- Connects a corrugated suction hose to a pool cleaner; pushed on and pulled off by hand.
- Datum: tip of the cleaner's spigot, distances measured back toward the cleaner.
- Spigot: 37.1 mm across at the tip, growing evenly to 39.1 mm at a shoulder 40 mm back.
- Hose: LDPE; ends in a plain sleeve 12 mm long, 44 mm outside, with a 0.9 mm wall. The joint to the hose is permanent.
- Pull: 60 N along the hose. Suction about 12 kPa; a small leak is harmless under water.
- Sun, chlorinated water to 35 °C.
- 100,000 a year.

A hand-made joint that needs no clip calls for a soft cuff on a taper. LDPE stretches enough to grip and welds to a hose of the same material. It is injection moulded.

The seat is 20 mm long and follows the spigot's 1:20 taper, 0.08 mm tight on the diameter where it first seats, 22 mm back from the tip. Some 4 mm more push adds 0.2 mm of stretch, and 13 mm then remain before the shoulder, so wear or creep can be taken up by pushing further. Whether the grip holds 60 N after a season is to be tested.

At the other end an annular slot, 12 mm deep outside, takes the hose's plain sleeve. Its outer wall supports the weld, and a short inner tube covers the cut end from the flow.

The mouth has a lead-in, and the outside swells from about 42 to 47.6 mm, which gives the hand something to pull against.

The model, in CadQuery:

```python
"""Hose cuff. z runs along the spigot, away from the cleaner; the spigot's tip is at z = 428, its shoulder at z = 388."""

import cadquery as cq

CUFF_BORE, SPIGOT_TAPER, CUFF_GRIP = 38.1, 1 / 20, 0.08  # 1.5 inch pool cleaner hose: its cuff grips about halfway down the taper
CUFF_S, HOSE_S, CUFF_STEP = (405, 431), 419, 417
HOSE_R = 22


def spigot_r(s):
    """The hose spigot: 37.1 across at its tip, 39.1 at its shoulder."""
    return (CUFF_BORE + CUFF_GRIP - SPIGOT_TAPER * (s - CUFF_S[0] - 1)) / 2


def make_hose_cuff():
    s0, s1 = CUFF_S
    seat = lambda s: (spigot_r(s) - CUFF_GRIP / 2, s)
    return (
        cq.Workplane("XZ")
        .moveTo(20.9, s0)
        .spline([(23.1, CUFF_STEP)], tangents=[(0.2, 1), (0.12, 1)], includeCurrent=True)
        .polyline(
            [(23.6, CUFF_STEP + 0.2), (23.8, s1 - 0.6), (23.2, s1), (HOSE_R, s1), (HOSE_R - 0.2, HOSE_S), (20.2, HOSE_S), (20, s1 - 5),
             seat(s1 - 5), seat(s0 + 1), (seat(s0)[0] + 0.6, s0)],
            includeCurrent=True,
        )
        .close()
        .revolve(360, (0, 0, 0), (0, 1, 0))
    )


result = make_hose_cuff()
```
